Where the leads of a robot joint leave its turning cable tube, they twist by up to 170° each way, and none of that may reach their plugs on the drive board. The clamp fits the board's central hole, 23 mm across in a 1.6 mm board; measured from the hole's middle, two 2.2 mm power cores lie side by side at (-1.6, -2.2), a 4 mm air tube at (0, 3.2) and a 3 mm signal cable at (2.6, -1.8), and the tube's turning end comes to 2.9 mm from the board. Behind the board the power and signal leads turn outward at about 238° and 285°; the leads already carry their plugs when it goes on, and 840 are needed a year.

The clamp has to go round leads that already carry plugs, so each bore opens to the rim through a 0.5 mm slit. TPU is soft enough to open for that and to snap into the board. At 840 a year a small aluminium mould pays.

The body is 23.3 mm across in a 23 mm hole, so the board itself squeezes the dish on the leads. That takes 0.94 mm off its girth, or 0.31 mm off each of the three slits, which stay about 0.2 mm open. The bores are 0.2 mm smaller than the leads: a 4.2 x 2 mm slot for the power pair, and round holes of 3.8 and 2.8 mm.

Bores of the leads' own size would grip too little. Each slit closes like a hinge from behind its bore, so the bore itself narrows by under 0.1 mm, and a lead may well be 0.1 mm thin; it would then turn in the clamp and pass its twist on. The smaller bores still squeeze such a lead by at least 0.1 mm.

A bead on the tube's side and a 1 mm collar behind hold the board between them. The collar stops between 205° and 320°, where the leads bend out. The gripping web ends 2.4 mm ahead of the board, which leaves 0.5 mm to the turning tube.

The part in CadQuery (millimetres):

```python
"""Cable clamp. z = 0 is the board's face toward the tube, and z points to the tube. A slit dish that the board's hole squeezes on the leads. They twist ahead of it, along the tube, and lie still at their plugs."""

import cadquery as cq

BOARD_HOLE_R = 11.5
BOARD_T = 1.6
POWER_OUT = (18.5, 238)
CLAMP_WEB = (0.2, 2.4)
CLAMP_GRIP = 0.15
LEAD_GRIP = 0.2  # the bores are so much smaller than their leads, since the board's squeeze narrows them by under 0.1

IN_TUBE, POWER_D, AIR_D, SIGNAL_D = ((-1.6, -2.2), (0, 3.2), (2.6, -1.8)), 2.2, 4, 3  # their places in the tube, and their diameters
CLAMP_OPEN = (205, 320)  # between these angles the clamp has no collar: the leads turn out to their plugs there


def clamp_ways():
    """A bore for each way, and the slits by which they are laid in from the rim."""
    power, air, signal = [
        cq.Workplane("XY").transformed(offset=(x, y, 0), rotate=(0, 0, a))
        for (x, y), a in zip(IN_TUBE, (POWER_OUT[1] - 90, 90, 10))
    ]
    bores = [
        power.slot2D(2 * POWER_D - LEAD_GRIP, POWER_D - LEAD_GRIP).extrude(4, both=True),
        air.circle((AIR_D - LEAD_GRIP) / 2).extrude(4, both=True),
        signal.circle((SIGNAL_D - LEAD_GRIP) / 2).extrude(4, both=True),
    ]
    slits = [way.moveTo(7, 0).rect(14, 0.5).extrude(4, both=True, combine=False) for way in (power, air, signal)]
    return bores + slits


r, (low, high), (start, end) = BOARD_HOLE_R + CLAMP_GRIP, CLAMP_WEB, CLAMP_OPEN
dish = (
    cq.Workplane("XZ")
    .polyline([(0, low), (r - 1.7, low), (r - 1.4, -BOARD_T), (r, -BOARD_T), (r, 0), (r + 0.3, low), (r - 0.7, high), (0, high)])
    .close()
    .revolve(360, (0, 0, 0), (0, 1, 0))
)
collar = (
    cq.Workplane("XZ")
    .moveTo(r - 1.4, -BOARD_T - 1)
    .rect(2.5, 1, centered=False)
    .revolve(360 + start - end, (0, 0, 0), (0, 1, 0))
    .rotate((0, 0, 0), (0, 0, 1), end)
)
result = dish.union(collar)
for way in clamp_ways():
    result = result.cut(way)
```
